- Passes a fingertip's press to a switch behind a meter's front plate. 100,000 a year.
- Datum: the plate's back face, z forward, on the button's axis.
- Plate 1.5 thick, with a 4.6 square opening. Behind it is a recess 6.9 x 4.9, 0.15 deep.
- Switch plunger: 2.5 across, top at z = -1.0, travel 0.25, 1.8 N. It also returns the button.
- Beside it another part begins 4.5 from the axis.
- It must not fall out, and must be found by touch. A thumb may press it with 50 N.
- The plate, with the button in it, slides sideways over the plunger during assembly.
- Indoors, -25 to 55 °C.

The switch supplies force, travel and return, so the button is a plain plunger in PC V0. Its cap is 4.3 mm square, with 0.15 clear at each side. It is 2.5 mm tall and stands 1.0 proud of the plate, so it is easy to feel and stays proud when pressed by 0.25.

A flange 6.3 x 4.3 x 1.0 mm keeps it captive with 0.85 behind the plate at two sides. Its back just meets the plunger, and the recess leaves 0.15 of float for tolerances. The back edges have a 0.4 chamfer, so the flange rides onto the plunger as the front slides in.

A 1.6 mm core, 2 deep, thins the middle for moulding. The 2.5 plunger bridges it and bears all round, at 50 / 2.9 = 17 MPa under a hard thumb.

CAD program (build123d, mm):

```python
"""Button."""

from build123d import *

RIB = 1
LEAD_IN = 0.4
BUTTON = 4.3
BUTTON_R = 0.6
BUTTON_OUT = 1
BEZEL_T = 1.5
BUTTON_CORE = 1.6
BUTTON_FLANGE = 6.3

with BuildPart() as button:
    with BuildSketch():
        RectangleRounded(BUTTON, BUTTON, BUTTON_R)
    extrude(amount=BEZEL_T + BUTTON_OUT)
    fillet(button.edges().group_by(Axis.Z)[-1], 0.2)
    with BuildSketch():  # flange
        RectangleRounded(BUTTON_FLANGE, BUTTON, BUTTON_R)
    extrude(amount=-RIB)
    chamfer(button.edges().group_by(Axis.Z)[0], LEAD_IN)  # rides onto the switch as the front slides in
    Cylinder(BUTTON_CORE / 2, 2 * RIB, mode=Mode.SUBTRACT)  # core

result = button.part
```
